In the welded frame of a glass lifter, an arched pipe runs above a straight one, with an oval eye in the middle. This part ties the two pipes together on the eye's left.

Measured left from the frame's middle, and up from the carrier tube's axis:
- Eye: its straight outer flank is at 56 mm, from height 152 to 214.
- Lower pipe: top at height 96.
- Upper pipe: underside at height 199 at 192 mm out, rising to 207 at 108 mm; its pressed end has its underside at 202 at 69 mm.
- Each pipe brings in 250 N m of bending from the frame's open side.
- The operator's side carries a 44 × 28 mm type plate on two 3 mm rivets 32 mm apart, and a clip with an M5 screw for a 14 mm hose that crosses at height 166.
- Needed: 150 a year.

A flat plate in the frame's plane is stiff in just the direction in which the pipes bend. It is laser-cut from 5 mm S235, since its outline has to follow the upper pipe's slope and the deeper pressed end.

It reaches from the eye's flank at 56 mm to 192 mm, so each pipe has a joint 136 mm long. One pipe's 250 N m over that length gives 250,000 / (5 × 136² / 6) = 16 MPa, so strength leaves plenty in hand. The inner edge is straight and meets the eye along its straight flank.

The rivet holes are 3.1 mm, at 76 and 108 mm out and height 182. The clip's M5 thread lies at 130 mm out and height 184, beside the type plate and 18 mm above the hose.

The part in FreeCAD (millimetres):

```python
"""Left web."""

import FreeCAD as App
import Part
from FreeCAD import Vector
from math import cos, pi, radians, sin, tan

PIPE_D, PIPE_WALL = 32, 3
RAIL_Z = 80
LEG_X, BOW_CORNER_Z, BOW_SLOPE, BOW_R = 635, 172, 5.5, 90
BOW_RUN, BOW_FLAT = 515, 30
FLAT_W = pi * (PIPE_D - PIPE_WALL) / 2 + PIPE_WALL
FLAT_TAPER = 1.2 * PIPE_D
RING_BAR = 18
RING_R = 47
RING_OUT = RING_R + RING_BAR / 2
WEB_T, WEB_END = 5, 192
RIVET_HOLE = 3.1
RIVET_IN = 6
TYPE_PLATE, TYPE_PLATE_AT = (44, 28), (-92, 182)
HOSE_CLIP_AT, HOSE_CLIP_REACH = (-130, 166), 18


def rivet_places(size, at=(0, 0)):
    return [(at[0] + side * (size[0] / 2 - RIVET_IN), at[1]) for side in (-1, 1)]


BOW_TANGENT = BOW_R * tan(radians(90 - BOW_SLOPE) / 2)
BOW_WAY = Vector(-cos(radians(BOW_SLOPE)), sin(radians(BOW_SLOPE)), 0)


def on_bow(run, off=0.0):
    """(x, z) at a distance along the bow's straight, and so far above its centre line."""
    point = Vector(LEG_X, BOW_CORNER_Z, 0) + BOW_WAY * (BOW_TANGENT + run) + Vector(BOW_WAY.y, -BOW_WAY.x, 0) * off
    return point.x, point.y


def bow_skin(x, side):
    """Height of the bow's upper (1) or lower (-1) line at x."""
    return BOW_CORNER_Z + (LEG_X - x) * tan(radians(BOW_SLOPE)) + side * PIPE_D / 2 / cos(radians(BOW_SLOPE))


def web_outline():
    foot = RAIL_Z + PIPE_D / 2
    flat, taper = on_bow(BOW_RUN - BOW_FLAT, -FLAT_W / 2), on_bow(BOW_RUN - BOW_FLAT - FLAT_TAPER, -PIPE_D / 2)
    nose = flat[1] + (flat[0] - RING_OUT) * tan(radians(BOW_SLOPE))
    return [(RING_OUT, foot), (WEB_END, foot), (WEB_END, bow_skin(WEB_END, -1)), taper, flat, (RING_OUT, nose)]


CLIP_SCREW_AT = (HOSE_CLIP_AT[0], HOSE_CLIP_AT[1] + HOSE_CLIP_REACH)
side = -1
holes = [(CLIP_SCREW_AT, 5), *[(p, RIVET_HOLE) for p in rivet_places(TYPE_PLATE, TYPE_PLATE_AT)]]

points = [Vector(side * x, z, 0) for x, z in web_outline()[::side]]
plate = Part.Face(Part.makePolygon(points + points[:1])).extrude(Vector(0, 0, WEB_T))
for place, d in holes:
    plate = plate.cut(Part.makeCylinder(d / 2, WEB_T + 2, Vector(place[0], place[1], -1)))

result = plate
Part.show(result)
```
